This is the upper half of a drone's slide-in battery case; it also latches the pack in its bay. The housing must meet UL 94 V-0.

Datum: the seam, the pack's front face and its centre line. The lower half is 28 x 83 mm with 0.9 mm walls, and the two are joined for good. Its rear wall rises 3.7 mm above the seam over the middle 19.4 mm, to stop the latch. The cell lies 15 to 65 mm from the front, rises 3.9 mm above the seam and needs 1 mm to swell; nothing may press on it. A thermistor 0.5 mm thick is taped on top. A charge board, 25 mm wide, has its top 1.6 mm below the seam and must be held down.

Front openings centred on the seam: USB-C, 9.2 x 3.5 mm at x = -6; a socket, 8.4 x 3.2 mm at x = 6; a lamp at x = 0.2.

The bay's roof is 6.75 mm above the seam. Its two windows, 6 mm wide at x = ±5.5, end 77.5 mm back. A 2 mm slot on the centre line runs from 54.4 mm to the tail. A thumb must free the pack with under 8 N. 200,000 a year.

One moulding can be both lid and latch if the plastic is tough as well as flame-retardant, so I use a V-0 grade of PC-ABS. It must be listed as V-0 at 0.9 mm, the thickness of these walls; many grades reach it only from 1.5 mm.

The lid rises 6.5 mm above the seam with 0.9 mm walls, which leaves 1.7 mm above the cell and 1.2 mm above its thermistor. A cross wall shuts the cell off, and the latch bends behind it.

The latch is a tongue of the roof, 18 mm wide and 1.15 mm thick. Its two ramped barbs, 11 mm from the root, catch 0.7 mm in the windows. The thumb presses a hollow rib about 15 mm from the root. As a cantilever the tongue needs roughly 5 N there, with some 20 MPa at its root.

A ridge 1 mm wide and 0.8 mm high runs in the bay's slot, so the pack enters only the right way up.

Tongues inside the walls help to locate the halves for welding, and the front three reach down to hold the board. Nothing stops the lid from sliding forward until its cross wall meets the cell after 0.4 mm, and its tail can stray 0.3 mm to either side, so the welding nest must rise past the seam and hold both halves by their outsides. The openings are split at the seam, so no slide is needed.

The weld is ultrasonic. A flat rim would spread the sound over its whole 0.9 mm and have nothing to start the melt, so a pointed ridge, 0.3 mm high and 0.35 mm wide at its foot, runs under the rim and the cross wall's edge, except at the openings and the latch. Melted and spread across the wall, it makes a film about 0.07 mm thick, which leaves 0.18 mm of the lid's 0.25 mm under the bay's roof. It lifts the barbs too, so they catch 0.77 mm, and the thumb needs a tenth more than above: roughly 5.5 N, with some 22 MPa at the tongue's root.

CAD program (CadQuery, mm):

```python
"""Battery lid. The origin is the drone's: the seam lies at z = 9.3 and the pack's front at y = -17; +y runs to the tail, and +x is on the left as seen from there."""

import cadquery as cq

DRAFT = 1.0
PLAY = 0.1
PACK_W, PACK_L, PACK_H, PACK_WALL, PACK_FRONT_Y, PACK_Z = 28, 83, 13, 0.9, -17, 2.8
PACK_TOP, PACK_SEAM_Z, PACK_REAR_Y = PACK_Z + PACK_H, PACK_Z + PACK_H / 2, PACK_FRONT_Y + PACK_L
CELL_L = 50
CELL_Y = PACK_FRONT_Y + 15
PARTITION_Y = CELL_Y + CELL_L + 0.4
PORT_X = 6
USB_W = 9.2
USB_H = 3.5
SOCKET_W = 8.4
SOCKET_H = 3.2
LAMP_WINDOW_X, LAMP_WINDOW_W = 0.2, 1.2
LATCH_W = 18
LATCH_T = 1.15
LATCH_CATCH = 0.7
LATCH_REACH = 11
LATCH_ROOT_Y = PARTITION_Y + PACK_WALL + 0.1
CATCH_Y, BARB_X, BARB_W, THUMB_W, THUMB_L, THUMB_H = LATCH_ROOT_Y + LATCH_REACH, 5.5, 5, 12, 3.4, 3.2
KEY_Y, KEY_L, KEY_H = 38, 8, 0.8
TUNNEL_TOP = PACK_TOP + 0.25
FLIGHT_T = 0.8
CHARGE_Z = 6.9
RIDGE_W, RIDGE_TIP, RIDGE_H = 0.35, 0.05, 0.3  # width at the foot and at the tip, and height, of the ridge that starts the weld


def block(x0, x1, y0, y1, z0, z1, draft=0.0):
    """A box with the given sizes at z0, which narrows by the draft on its way up or down to z1."""
    plane = cq.Plane(origin=((x0 + x1) / 2, (y0 + y1) / 2, z0), xDir=(1, 0, 0), normal=(0, 0, 1 if z1 > z0 else -1))
    return cq.Workplane(plane).rect(x1 - x0, y1 - y0).extrude(abs(z1 - z0), taper=draft)


def across(points, x0, x1):
    """A side profile of (y, z) points, drawn from x0 to x1."""
    return cq.Workplane("YZ", origin=(x0, 0, 0)).polyline(points).close().extrude(x1 - x0)


def left_and_right(shape):
    return shape.mirror("YZ", union=True)


def rounded(width, length, radius):
    return cq.Sketch().rect(width, length).vertices().fillet(radius)


def pack_half(inset):
    """The upper half of the battery case, or the room so far inside it."""
    return (
        cq.Workplane("XY", origin=(0, PACK_FRONT_Y + PACK_L / 2, PACK_SEAM_Z))
        .placeSketch(rounded(PACK_W - 2 * inset, PACK_L - 2 * inset, 2.2 - inset))
        .extrude(PACK_H / 2 - inset, taper=DRAFT)
        .faces(">Z")
        .edges()
        .fillet(1.6 - inset)
    )


def cut_ports(body):
    """Openings in the pack's front: USB-C, the window of the charge lamp, and the seat of the blade socket's nose."""
    ports = [(-PORT_X, USB_W, USB_H, 0.4), (LAMP_WINDOW_X, LAMP_WINDOW_W, 2.4, 0.4), (PORT_X, SOCKET_W + PLAY, SOCKET_H + 0.2, 0.1)]
    for x, *sizes in ports:
        port = cq.Workplane("XZ", origin=(x, PACK_FRONT_Y - 1, PACK_SEAM_Z)).placeSketch(rounded(*sizes))
        body = body.cut(port.extrude(-(1.05 + PACK_WALL + 0.05)))
    return body


def partition():
    """Half of the wall that shuts the cell's room off from the latch's."""
    wall = block(-PACK_W, PACK_W, PARTITION_Y, PARTITION_Y + PACK_WALL, PACK_SEAM_Z, PACK_TOP, -0.5)
    return wall.intersect(pack_half(PACK_WALL / 2))


def weld_ridge():
    """The pointed ridge under the rim and the cross wall, which melts first in the ultrasonic weld; the ports break it."""
    foot, tip, wall_y, end_x = PACK_SEAM_Z, PACK_SEAM_Z - RIDGE_H, PARTITION_Y + PACK_WALL / 2, (PACK_W - PACK_WALL) / 2

    def within(side):
        """All that lies within the ridge's outer (-1) or inner (1) flank."""
        at_tip, at_foot = (
            rounded(PACK_W - 2 * inset, PACK_L - 2 * inset, 2.2 - inset)
            for inset in ((PACK_WALL + side * width) / 2 for width in (RIDGE_TIP, RIDGE_W))
        )
        return (
            cq.Workplane("XY", origin=(0, PACK_FRONT_Y + PACK_L / 2, tip))
            .placeSketch(at_tip, at_foot.moved(cq.Location(cq.Vector(0, 0, RIDGE_H))))
            .loft(ruled=True)
        )

    cross = across(
        [(wall_y - RIDGE_W / 2, foot), (wall_y + RIDGE_W / 2, foot), (wall_y + RIDGE_TIP / 2, tip), (wall_y - RIDGE_TIP / 2, tip)],
        -end_x,
        end_x,
    )
    return cut_ports(within(-1).cut(within(1)).union(cross))


def make_battery_lid():
    """The pack's upper half, with the latch that catches in the bay's roof and tongues that help to locate it for welding."""
    roof, inner, end_y = PACK_TOP - LATCH_T, PACK_W / 2 - PACK_WALL, PACK_REAR_Y + 0.4
    lid = cut_ports(pack_half(0).cut(pack_half(PACK_WALL))).union(partition())

    # Tongues; the front three hold the charge board down, and the port holds its fourth corner by the USB-C socket
    back, tip = PACK_REAR_Y - PACK_WALL, CHARGE_Z + FLIGHT_T + 0.05
    reach = pack_half(PACK_WALL / 2).union(block(0.1 - inner, inner - 0.1, PACK_FRONT_Y, back - 0.1, PACK_SEAM_Z, tip, 0.5))
    first, second = (
        block(inner - 1.4, inner + 0.4, y, y + 1, tip, PACK_TOP, -0.5).intersect(reach)
        for y in (PACK_FRONT_Y + 3, CELL_Y - 4.5)
    )
    rear = block(LATCH_W / 2 + 1.1, inner - 1, back - 1, back + 0.4, tip, PACK_TOP, -0.5).intersect(reach)
    lid = lid.union(first).union(left_and_right(second)).union(left_and_right(rear))
    lid = lid.union(weld_ridge())

    lid = lid.cut(block(-LATCH_W / 2 - 1, LATCH_W / 2 + 1, LATCH_ROOT_Y, PACK_REAR_Y + 1, PACK_SEAM_Z - 1, PACK_TOP + 1, 0.5))
    lid = lid.union(block(-LATCH_W / 2, LATCH_W / 2, PARTITION_Y + 0.3, end_y, roof, PACK_TOP))
    top = TUNNEL_TOP + LATCH_CATCH
    barb = across(
        [(CATCH_Y, PACK_TOP), (CATCH_Y, top), (CATCH_Y - 0.5, top), (CATCH_Y - 3, PACK_TOP)],
        BARB_X - BARB_W / 2,
        BARB_X + BARB_W / 2,
    )
    lid = lid.union(left_and_right(barb))
    lid = lid.union(block(-THUMB_W / 2, THUMB_W / 2, end_y - THUMB_L, end_y, PACK_TOP, PACK_TOP + THUMB_H, DRAFT))
    lid = lid.cut(block(1 - THUMB_W / 2, THUMB_W / 2 - 1, end_y - THUMB_L + 1, end_y - 1, roof, PACK_TOP + THUMB_H - 1, DRAFT))

    # Key: the pack goes in only the right way up
    return lid.union(block(-0.5, 0.5, KEY_Y, KEY_Y + KEY_L, PACK_TOP - 0.1, PACK_TOP + KEY_H, DRAFT))


result = make_battery_lid()
```
